When a robot vacuum stops, dirt must not fall back out of its bin. Please design the non-return flap for the bin's inlet.

All sizes are from the centre of the inlet, which is 59 × 12 mm in a level floor. Air comes from below. A flat sill 1.5 mm wide surrounds the hole. On one long side the flat continues another 6 mm as a land, with two pegs 2 mm across and 1.5 mm high at x ±21.5, y +10.5. The bin's cover is 14.5 mm above the sill.

The flap must open under light suction, at least 45 degrees, and close by itself with the fan off. It meets dust, grit and hair for 600 hours. We need 60,000 a year.

A hinged plastic door would need a pin, and hair would jam it. A flat piece of rubber sheet bends along its own edge instead. EPDM stays supple in dust and damp, and a steel-rule die cuts sheet this simple without a mould.

The piece is 62 × 21 mm with 3 mm corners. It covers the sill all round and the land on one side. Two 2 mm holes fit the pegs, which place the flap while the glue on the land sets.

The free part is 15 mm long. At 50 degrees its tip rises 15 × sin 50° = 11.5 mm, still below the cover.

I choose 0.6 mm thickness so that the sheet bends easily yet lies flat again. I estimate that 0.2 kPa opens it. That, and closing with hair on the sill, are to be tested.

CAD program (CadQuery, mm):

```python
"""Inlet flap. The air lifts it with 0.2 kPa; it falls shut when the fan stops.
The inlet's centre lies at x = -9, y = -13 here, and the top of the sill at z = 0."""

import cadquery as cq

SPOUT = (-39, 21, -19.5, -6.5)
SILL_W = 1.5
FLAP_T = 0.6
FLAP_LAND = 6
FLAP_PEG_D = 2


def grown(box, by):
    return box[0] - by, box[1] + by, box[2] - by, box[3] + by


INLET = grown(SPOUT, -0.5)
FLAP_PEGS = [(x, INLET[3] + SILL_W + FLAP_LAND / 2) for x in (INLET[0] + 8, INLET[1] - 8)]

x0, x1, y0, y1 = grown(INLET, SILL_W)
y1 += FLAP_LAND

flap = (
    cq.Workplane("XY")
    .center((x0 + x1) / 2, (y0 + y1) / 2)
    .rect(x1 - x0, y1 - y0)
    .extrude(FLAP_T)
    .edges("|Z")
    .fillet(3)
    .faces(">Z")
    .workplane(origin=(0, 0, 0))
    .pushPoints(FLAP_PEGS)
    .hole(FLAP_PEG_D)
)

result = flap
```
